This leg of a toy crab swings to and fro while hidden wheels carry the body. Datum: the axis of its pivot post at the leg's mid-height; X toward the crab's middle, Y rearward, Z up, mm.
- Post: 2 in diameter, between a roof at z = 2.5 and a plate at z = −2.5.
- Drive: a plate at z = 3.8 to 5.8 slides along X from −0.8 to +2.4. It has a slot 3.35 wide at 44 degrees to X, through (10, 0.2) at zero travel. The roof is 1.2 thick and open there, 3.9 wide. Swing wanted: about 20 degrees.
- Outboard, the roof ends about 3 from the post; the hull's side then slopes out to 6 at z = 12.5.
- Floor at z = −8.5. The foot ends just above it, about 63 outboard and 18 back.
- 3 N across the foot, at any travel.
- Jointed like a crab's leg; 100,000 a year.

The foot's 3 N acts 65 mm from the post, and the slot's push has the shortest lever at the end of travel, 5.3 mm. That makes 37 N on the drive pin. The pin is 3.2 mm thick and bends at 37 x 2.5 / 3.4 = 27 MPa, which ABS can carry for a grab. It is chamfered so that the plate drops over it.

An eye 4.6 mm across and 4.5 mm high turns on the post with 0.15 mm of play, and leaves 0.25 mm above and below. A tail 3.4 mm wide joins it to the pin.

The limb leaves low under the roof, arches up outside the hull and comes down to the floor. Its weakest place is the last knee, 20 mm from the tip: 60 Nmm over about 1.5 mm³ gives 40 MPa, close to ABS's limit. Each segment but the last ends in a 0.2 mm lip, which reads as a joint though the leg is one moulding.

CAD program (FreeCAD, mm):

```python
"""Rear leg left."""

import math
import FreeCAD as App
import Part
from FreeCAD import Vector

WALL = 1.2
DRAFT = 0.7
PLAY, FIT, LEAD_IN = 0.25, 0.15, 0.4  # a moulded piece's clearance, that of the legs' linkage, and the chamfer of a peg
LEG_Z, LEG_EYE_D, LEG_EYE_H, POST_D, TAIL_W, TAIL_PIN_D = 8.5, 4.6, 4.5, 2, 3.4, 3.2
JOINT_LIP = 0.2  # each segment ends in a lip round the next
LEG = [
    [(20, 18.6, 8.5, 1.9, 2), (23, 18.8, 8.5, 1.9, 2.15), (27.5, 19.4, 10.8, 1.8, 2.7)],
    [(34, 20.4, 14.8, 1.9, 3.4), (41, 21.3, 18.8, 1.8, 3.1), (45.7, 22, 21.3, 1.7, 2.2)],
    [(48.5, 22.9, 21.3, 1.8, 2.4), (52, 24.1, 20.8, 1.8, 2.7), (55, 25.1, 20.3, 1.5, 2.3)],
    [(57, 25.8, 20, 1.8, 2.7), (64.5, 28.2, 19, 1.7, 2.4), (71.9, 30.7, 18.1, 1.2, 1.5)],
    [(74.5, 32.2, 14.5, 1.4, 2.7), (78.5, 34.5, 7.5, 1.2, 2.5), (81.8, 36.5, 1.1, 0.5, 0.8)],
]
POST, PIN = (19, 18.6), (9, 18.8)
SHELF_Z = LEG_Z + LEG_EYE_H / 2 + PLAY
FRAME_Z = SHELF_Z + WALL + 0.1
FRAME_T = 2


def polar(r, angle):
    return r * math.cos(math.radians(angle)), r * math.sin(math.radians(angle))


def loop(points):
    """A smooth closed section through points."""
    curve = Part.BSplineCurve()
    curve.interpolate(Points=points, PeriodicFlag=True, Parameters=[float(i) for i in range(len(points) + 1)])
    return Part.Wire([curve.toShape()])


def oval(x, y, z, w, h):
    """An elliptic section from two half axes, with its seam below."""
    return loop([Vector(x, y + w * s, z - h * c) for c, s in (polar(1, a) for a in range(0, 360, 30))])


def limb(rows):
    """A limb along X, lofted through rows of x, y, z, half width, half height."""
    return Part.makeLoft([oval(*row) for row in rows], True, False, False, 8)


def drafted(z0, z1):
    return abs(z1 - z0) * math.tan(math.radians(DRAFT))


def peg(x, y, d, z0, z1, lead=LEAD_IN):
    """A drafted peg that stands on z0 and ends in a lead-in; it has the diameter d 2 mm from its root."""
    length, root = z1 - z0, d / 2 + drafted(0, 2)
    tip = root - drafted(lead, length)
    shank = Part.makeCone(root, tip, length - lead, Vector(x, y, z0))
    return shank.fuse(Part.makeCone(tip, tip - lead, lead, Vector(x, y, z1 - lead)))


def track(a, b, width, z0, z1):
    """A round-ended bar whose centre line runs from a to b."""
    (x0, y0), (x1, y1) = a, b
    length, r = math.dist(a, b), width / 2
    outline = Part.Wire([
        Part.LineSegment(Vector(0, -r, 0), Vector(length, -r, 0)).toShape(),
        Part.Arc(Vector(length, -r, 0), Vector(length + r, 0, 0), Vector(length, r, 0)).toShape(),
        Part.LineSegment(Vector(length, r, 0), Vector(0, r, 0)).toShape(),
        Part.Arc(Vector(0, r, 0), Vector(-r, 0, 0), Vector(0, -r, 0)).toShape(),
    ])
    bar = Part.Face(outline).extrude(Vector(0, 0, z1 - z0))
    direction = math.degrees(math.atan2(y1 - y0, x1 - x0))
    bar.Placement = App.Placement(Vector(x0, y0, z0), App.Rotation(Vector(0, 0, 1), direction))
    return bar


def leg_rows():
    """The segments about the leg's post; each begins with the last row of the one before."""
    x0, y0 = POST
    parts = [[(x - x0, y - y0, z - LEG_Z, w, h) for x, y, z, w, h in rows] for rows in LEG]
    return [parts[0], *([before[-1], *rows] for before, rows in zip(parts, parts[1:]))]


half = LEG_EYE_H / 2
pin = (PIN[0] - POST[0], PIN[1] - POST[1])

*segments, foot = leg_rows()
limbs = []
for *rows, (x, y, z, w, h) in segments:
    limbs.append(limb([*rows, (x, y, z, w + JOINT_LIP, h + JOINT_LIP)]))
limbs.append(limb(foot))

part = limbs[0]
for segment in limbs[1:]:
    part = part.fuse(segment)
part = part.fuse(Part.makeCylinder(LEG_EYE_D / 2, LEG_EYE_H, Vector(0, 0, -half)))
part = part.fuse(track((0, 0), pin, TAIL_W, -half, half))
part = part.fuse(peg(*pin, TAIL_PIN_D, half, FRAME_Z + FRAME_T - 0.1 - LEG_Z))
part = part.removeSplitter()
part = part.cut(Part.makeCylinder((POST_D + FIT) / 2, LEG_EYE_H, Vector(0, 0, -half)))

result = part.removeSplitter().mirror(Vector(0, 0, 0), Vector(1, 0, 0))
Part.show(result)
```
